Design the door of one breaker compartment in a switchboard: 200 a year, indoors, IP31. Its opening is 575 wide and 200 high. Datum: the opening's lower left corner, on the frame's front.

- Other doors adjoin; keep 3 mm from every edge. All door faces lie 25 in front of the frame, and the foam seal at both sides is squeezed to 4.
- Two hinges at the left, at heights 50 and 150. Their blocks are 40 high and reach 18 in from the edge; their leaves are welded behind the door's face.
- A bought quarter-turn lock at x 522, height 100: neck 22 across, 20 over its flats.
- A rotary handle, 88 square, at x 295.5, height 90, held by two 2.9 mm screws from behind, 33 left and below and 33 right and above its axis. It may be forced against its stops with 12 N m.
- The breaker's 8 mm square shaft comes through there. Its cross pin, 3 x 22, stands in front of the door, upright when on and level when off. The door must open only when off.

The door itself is half of the interlock. Its shaft hole is 14 across, which clears the square's 11.3 mm diagonal but not the 22 mm pin. A level slot of 26 x 5 through the hole lets the pin pass only when the breaker is off.

The door is a tray, laser cut and bent from 2 mm DC01 and powder coated once the hinge leaves are welded on. Its face is 569 x 194, which leaves the 3 mm gaps. The edges are folded back to a depth of 21, so they meet the seal squeezed to 4, and they stiffen the sheet.

Two notches at the left, 42 high, go through face and edge and reach 19 in from the opening's side, so each hinge block has 1 mm to spare.

The lock's hole is 22.5 across and 20.2 over flats, which keep the lock from turning with its key. The handle's two screw holes are 3.4. They lie 93 apart, so 12 N m loads each screw with 12,000 / 93 = 129 N.

The model, in build123d:

```python
"""Feeder door B."""

import math
from collections import namedtuple
from build123d import *

NARROW = 425
WIDE = 1000
HEIGHT = 2000
CELL_BAY, PLATE_BAY = 575, 725
SLIM_BAY = WIDE - PLATE_BAY
THICK = 2
SMALL_CLEAR = 5.5
DRAFT = 1
HEADER_Z = 1975
FRONT, GAP = 25, 3  # the door faces lie FRONT before the frame; GAP lies to each side of a seam
SEAL = 4
DOOR_LOW, DOOR_HIGH = 25, HEADER_Z
INCOMER_SEAMS = (DOOR_LOW, 675, 1325, DOOR_HIGH)
FEEDER_SEAMS = (DOOR_LOW, 325, 525, 925, 1525, 1825, DOOR_HIGH)
TALL_HINGES, INCOMER_HINGES = (158, 1000, 1842), (158, 533, 1467, 1842)
FEEDER_HINGES = tuple(z for low, high in zip(FEEDER_SEAMS[:5], FEEDER_SEAMS[1:]) for z in (low + 50, high - 50))
HINGE_HEIGHT = 40
HINGE_NOTCH = 19
LOCK_INSET = 53  # handles and locks, from the seam
FEEDER_LOCKS = (175, 425, 725, 1075, 1375, 1675)
SLOT, SLOT_PITCH, GRILLE_ROWS, GRILLE_MARGIN = (25, 2.5), (30, 7), 19, 95
SPINDLE_RISE = 80
HANDLE_BOSS = (24, 36)
HANDLE_SCREWS = (-50, -157)
KEY_PIN = (3, 22)
KEYHOLE = (14, 5)
ROTARY_SCREWS = [(-33, -33), (33, 33)]
FEEDER_X = {630: 70, 250: 8}
FEEDERS = ((630, 165, "Rotary lever"), (250, 415, "Rotary grip"), (630, 725, None), (250, 1225, None))
Door = namedtuple("Door", "bay low high side hinges handle grille", defaults=(None, None))  # side 1: hinged at the left
DOORS = {
    "Incomer lower door": Door(NARROW, *INCOMER_SEAMS[:2], 1, INCOMER_HINGES[:2], 345, 152),
    "Incomer upper door": Door(NARROW, *INCOMER_SEAMS[2:], 1, INCOMER_HINGES[2:], 1650),
    "Feeder door A": Door(CELL_BAY, *FEEDER_SEAMS[0:2], 1, FEEDER_HINGES[0:2]),
    "Feeder door B": Door(CELL_BAY, *FEEDER_SEAMS[1:3], 1, FEEDER_HINGES[2:4]),
    "Feeder door C": Door(CELL_BAY, *FEEDER_SEAMS[2:4], 1, FEEDER_HINGES[4:6]),
    "Feeder door D": Door(CELL_BAY, *FEEDER_SEAMS[3:5], 1, FEEDER_HINGES[6:8]),
    "Feeder door E": Door(CELL_BAY, *FEEDER_SEAMS[4:6], 1, FEEDER_HINGES[8:10]),
    "Cable door": Door(NARROW, DOOR_LOW, DOOR_HIGH, -1, TALL_HINGES, HEIGHT / 2),
    "Wide door": Door(PLATE_BAY, DOOR_LOW, DOOR_HIGH, 1, TALL_HINGES, HEIGHT / 2, 166),
    "Slim door": Door(SLIM_BAY, DOOR_LOW, DOOR_HIGH, -1, TALL_HINGES, HEIGHT / 2, 166),
    "End door": Door(NARROW, DOOR_LOW, DOOR_HIGH, 1, TALL_HINGES, HEIGHT / 2, 166),
}
ACROSS = {"x": "yz", "y": "xz", "z": "xy"}  # the two coordinates of a sketch that lies square to each axis
CENTRE = ((0, 0),)


def sketch_plane(axis, at):
    return {"x": Plane.YZ.offset(at), "y": Plane.XZ.offset(-at), "z": Plane.XY.offset(at)}[axis]


def figure(axis, at, size, spots=CENTRE, r=0):
    """A sketch of circles (a diameter), rectangles (a pair) or polygons (a list), with corners of radius r."""
    with BuildSketch(sketch_plane(axis, at)) as sketch:
        with Locations(*spots):
            if isinstance(size, list):
                Polygon(*size, align=None)
            elif not isinstance(size, tuple):
                Circle(size / 2)
            elif r == min(size) / 2:
                SlotOverall(max(size), min(size), rotation=90 * (size[1] > size[0]))
            elif r:
                RectangleRounded(*size, r)
            else:
                Rectangle(*size)
        if r and isinstance(size, list):
            fillet(sketch.vertices(), r)
    return sketch.sketch


def raised(sketch, axis, span, mode=Mode.ADD, draft=0, r=0):
    """Extrudes a sketch along the axis over the span. With draft (degrees) it narrows toward the span's end."""
    way = Vector(*[(a == axis) * (span[1] - span[0]) for a in "xyz"])
    solids = [Solid.extrude(face, way) for face in sketch.faces()]
    if draft:
        root = Plane(sketch.faces()[0].center(), z_dir=way)
        solids = [solid.draft(solid.faces().sort_by(Axis(root.origin, way))[1:-1], root, draft) for solid in solids]
    if r:
        solids = [solid.fillet(r, [edge for edge in solid.edges() if abs((edge % 0).dot(way.normalized())) > 0.5]) for solid in solids]
    add(solids, mode=mode)


def pad(axis, span, size, spots=CENTRE, r=0, draft=0, mode=Mode.ADD):
    """Walls with a mould's draft keep their corner radius from end to end."""
    after = r if 0 < abs(draft) <= 2 * DRAFT and isinstance(size, tuple) and r < min(size) / 2 else 0
    raised(figure(axis, span[0], size, spots, r - after), axis, span, mode, draft, after)


def cut(axis, span, size, spots=CENTRE, r=0, draft=0):
    pad(axis, span, size, spots, r, draft, Mode.SUBTRACT)


def block(x, y, z, mode=Mode.ADD):
    with Locations((min(x), min(y), min(z))):
        Box(*(abs(b - a) for a, b in (x, y, z)), align=Align.MIN, mode=mode)


def both(size, middle=0):
    return middle - size / 2, middle + size / 2


def row(count, pitch, middle=0):
    return [middle + (k - (count - 1) / 2) * pitch for k in range(count)]


def folded(axis, span, line, t, inside=None):
    """Sheet or bar of thickness t that follows the middle line. The inside radius of its bends is t unless given, in heavy bar 1.5 t."""
    radius = (inside or (t if t < 6 else 1.5 * t)) + t / 2  # of the middle line
    points = [Vector(*p) for p in line]
    ways = [(b - a).normalized() for a, b in zip(points, points[1:])]
    lefts = [Vector(-w.Y, w.X) for w in ways]
    with BuildSketch(sketch_plane(axis, span[0])) as sketch:
        with BuildLine():
            for side in (t / 2, -t / 2):
                last = points[0] + lefts[0] * side
                for corner, a, b, left_a, left_b in zip(points[1:], ways, ways[1:], lefts, lefts[1:]):
                    setback = radius * math.tan(math.radians(a.get_angle(b)) / 2)
                    start, end = corner - a * setback + left_a * side, corner + b * setback + left_b * side
                    Line(last, start)
                    TangentArc(start, end, tangent=a)
                    last = end
                Line(last, points[-1] + lefts[-1] * side)
            for k in (0, -1):
                Line(points[k] + lefts[k] * t / 2, points[k] - lefts[k] * t / 2)
        make_face()
    raised(sketch.sketch, axis, span)


def tray(axis, span, u, v, t, without=()):
    """A folded tray, u by v outside, with its outer face at span[0] and the flanges' edges at span[1].
    without: the sides that have no flange, such as "+y". Corners are relieved, and closed to a gap of 0.3."""
    way = math.copysign(1, span[1] - span[0])
    floor, sizes = span[0] + way * t / 2, dict(zip(ACROSS[axis], (u, v)))

    def inset(name, by):
        return [edge + inward * by * (sign + name not in without) for edge, inward, sign in zip(sizes[name], (1, -1), "-+")]

    for across, along in (ACROSS[axis], ACROSS[axis][::-1]):
        low, high = inset(across, t / 2)
        flanges = [at for at, sign in zip((low, high), "-+") if sign + across not in without]
        line = [(low, span[1])] * (low in flanges) + [(low, floor), (high, floor)] + [(high, span[1])] * (high in flanges)
        folded(along, inset(along, 2 * t), [p if ACROSS[along][0] == across else p[::-1] for p in line], t)
        for at in flanges:
            block(**{across: both(t, at), along: inset(along, t + 0.2), axis: (span[0] + 2 * way * t, span[1])})


def grille(t, columns, rows, middle=0):
    """A field of staggered slots in a front sheet whose face is y = 0."""
    spots = [(u, v) for k, v in enumerate(row(rows, SLOT_PITCH[1], middle)) for u in row(columns - k % 2, SLOT_PITCH[0])]
    field = figure("y", 0, (columns * SLOT_PITCH[0], rows * SLOT_PITCH[1]), [(0, middle)])
    raised(field, "y", (0, t), Mode.SUBTRACT)
    raised(Face(field.wire(), figure("y", 0, SLOT, spots).wires()), "y", (0, t))


def front_tray(bay, low, high):
    """The origin is the middle of the face."""
    tray("y", (0, FRONT - SEAL), both(bay - 2 * GAP), both(high - low - 2 * GAP), THICK)


def lock_x(door):
    return door.side * (door.bay / 2 - LOCK_INSET)


def lock_hole(span, spot):
    """The usual cut-out of a quarter-turn lock: 22.5 across, 20.2 over its flats."""
    with BuildSketch(sketch_plane("y", span[0])) as hole:
        with Locations(spot):
            Circle(11.25)
            Rectangle(20.2, 24, mode=Mode.INTERSECT)
    raised(hole.sketch, "y", span, Mode.SUBTRACT)


def rotary_holes(span, x, z, bore=24):
    cut("y", span, bore, [(x, z)])
    cut("y", span, 3.4, [(x + u, z + v) for u, v in ROTARY_SCREWS])


name = "Feeder door B"

door, face = DOORS[name], (0, THICK)
middle, x = (door.low + door.high) / 2, lock_x(door)
with BuildPart() as part:
    front_tray(door.bay, door.low, door.high)
    cut("y", (0, FRONT), (2 * HINGE_NOTCH, HINGE_HEIGHT + 2), [(-door.side * door.bay / 2, z - middle) for z in door.hinges])
    if door.handle:
        z = door.handle + SPINDLE_RISE - middle
        cut("y", face, (HANDLE_BOSS[0] + 0.4, HANDLE_BOSS[1] + 0.4), [(x, z)], r=2)
        cut("y", face, SMALL_CLEAR, [(x, z + dz) for dz in HANDLE_SCREWS])
    else:
        for z in FEEDER_LOCKS:
            if door.low < z < door.high:
                lock_hole(face, (x, z - middle))
        for amps, z, grip in FEEDERS:
            if grip and door.low < z < door.high:
                rotary_holes(face, FEEDER_X[amps], z - middle, KEYHOLE[0])
                cut("y", face, (KEY_PIN[1] + 4, KEYHOLE[1]), [(FEEDER_X[amps], z - middle)], r=1)
    if door.grille:
        columns = (door.bay - 2 * GRILLE_MARGIN - SLOT[0]) // SLOT_PITCH[0] + 1
        grille(THICK, columns, GRILLE_ROWS, door.grille - middle)

result = part.part
```
